Background: four thyristor switches with heat sinks hang side by side in a cabinet. They need a common carrier that can be fitted, and unloaded again, from the door alone.
- Two upright posts carry it. Their front faces are 232 mm high and lie between 236 and 258 mm from the cabinet's middle. Datum: the middle between the posts, on their front faces.
- The posts have M6 threads at x ±244, z ±106.5 mm.
- It passes between side rails 516 mm apart.
- The switches' middles are at x ±62.5 and ±187.5 mm. Each is held by four M5 screws, 17.5 mm to either side of its middle, at z -105.5 and 106.5 mm.
- A switch weighs about 3 kg, with its centre of mass 60 mm in front.
- A power cable rises 32.5 mm behind the datum.
- The sinks' air flows upward in front.
- Produce 150 a year.

The screws can be reached only from the front, so the plate itself must hold the switches' threads. I take 2.5 mm galvanised sheet, laser cut, folded and tapped: an M5 thread gets 2.5 / 0.8 = 3 turns in it. That is enough here. The four switches weigh 118 N, and their overhang pulls on the upper row with only 118 x 60 / 212 = 33 N in all.

The plate is 504 mm wide, which leaves 6 mm to each rail, and 245 mm high. Its upper and lower edges are folded back 20 mm, to stiffen the 488 mm between the post screws. Folded this way they leave the front free for the air. They pass above and below the 232 mm posts and end 15 mm short of the cable.

Four holes of 8.5 mm take the M6 post screws. They let the plate shift 1.25 mm each way, for posts that stand slightly out of place.

The part in build123d (millimetres):

```python
"""Switch plate, drawn lying: y is the brief's z, and z points forward. Its front face is on z = 0, so the brief's datum lies at z = -2.5."""

import math
from build123d import *

PLATE = 2.5  # thickness of the sheet
CORNER_GAP = 0.2  # between the flanges of a folded corner
RACK_W = 504
SWITCH_PLATE_Z = (890, 1135)
SWITCH_PLATE_SCREW_Z = (906, 1119)
PLATE_LIP = 20
PLATE_SCREW_X = 244
PLATE_HOLE = 8.5
STEPS = 4
STEP_PITCH = 125
POLE = 35
STEP_X = [STEP_PITCH * (k - (STEPS - 1) / 2) for k in range(STEPS)]
SWITCH_Z = 1035
HOUSING_SCREW_X = POLE / 2
HOUSING_SCREW_Y = (-128, 84)
CENTRE = ((0, 0),)


def span(size, middle=0):
    return middle - size / 2, middle + size / 2


def block(x, y, z, mode=Mode.ADD):
    """A box between the limits x, y and z."""
    with Locations(tuple((a + b) / 2 for a, b in (x, y, z))):
        Box(*(abs(b - a) for a, b in (x, y, z)), mode=mode)


def drill(d, at=CENTRE, plane=Plane.XY, depth=None):
    """Holes square to a plane: through, or to a depth."""
    with Locations(*[plane.location * Pos(*p) for p in at]):
        Hole(d / 2, depth)


def fold(points, t, plane, limits):
    """Sheet of thickness t along a middle line on a plane, bent to an inside radius of t at each corner."""
    line = [Vector(*p) for p in points]
    ways = [(b - a).normalized() for a, b in zip(line, line[1:])]
    pairs = list(zip([ways[0], *ways], [*ways, ways[-1]]))
    mitres = [Vector(-(a + b).Y, (a + b).X) * (t / 2 / (1 + a.dot(b))) for a, b in pairs]
    left, right = ([p + m * s for p, m in zip(line, mitres)] for s in (1, -1))
    with BuildSketch(plane.offset(min(limits))) as section:
        Polygon(*[(p.X, p.Y) for p in right + left[::-1]], align=None)
        for k in range(1, len(line) - 1):
            inner, outer = (left[k], right[k]) if ways[k - 1].cross(ways[k]).Z > 0 else (right[k], left[k])
            fillet(section.vertices().sort_by_distance(inner)[0], t)
            fillet(section.vertices().sort_by_distance(outer)[0], 2 * t)
    extrude(section.sketch, amount=abs(limits[1] - limits[0]), dir=plane.z_dir)


def tray(w, h, t, sides, low, high):
    """A sheet w x h with its face on z = 0. Its two sides, its -y and its +y edge are folded to the heights given; 0 leaves an edge plain."""
    zone = 2 * t
    x, y = span(w - 2 * zone * bool(sides)), (-h / 2 + zone * bool(low), h / 2 - zone * bool(high))
    block(x, y, (-t, 0))
    ear = t - CORNER_GAP  # flanges folded the same way close their corner
    root = lambda height: math.copysign(1.5 * t, height) - t / 2
    for s in (-1, 1) if sides else ():
        fold([(s * (w / 2 - 2 * zone), -t / 2), (s * (w - t) / 2, -t / 2), (s * (w - t) / 2, sides)], t, Plane.XZ, (-y[1], -y[0]))
        block(span(t, s * (w - t) / 2), (y[0] - ear * (sides * low > 0), y[1] + ear * (sides * high > 0)), (root(sides), sides))
    for s, height in ((-1, low), (1, high)):
        if height:
            fold([(s * (h / 2 - 2 * zone), -t / 2), (s * (h - t) / 2, -t / 2), (s * (h - t) / 2, height)], t, Plane.YZ, x)
            block(span(x[1] - x[0] + 2 * ear * (sides * height > 0)), span(t, s * (h - t) / 2), (root(height), height))


middle = sum(SWITCH_PLATE_Z) / 2
with BuildPart() as part:
    tray(RACK_W, SWITCH_PLATE_Z[1] - SWITCH_PLATE_Z[0], PLATE, 0, -PLATE_LIP, -PLATE_LIP)
    drill(PLATE_HOLE, [(s * PLATE_SCREW_X, z - middle) for s in (-1, 1) for z in SWITCH_PLATE_SCREW_Z])
    drill(5, [(x + s * HOUSING_SCREW_X, SWITCH_Z + y - middle) for x in STEP_X for s in (-1, 1) for y in HOUSING_SCREW_Y])  # M5

result = part.part
```
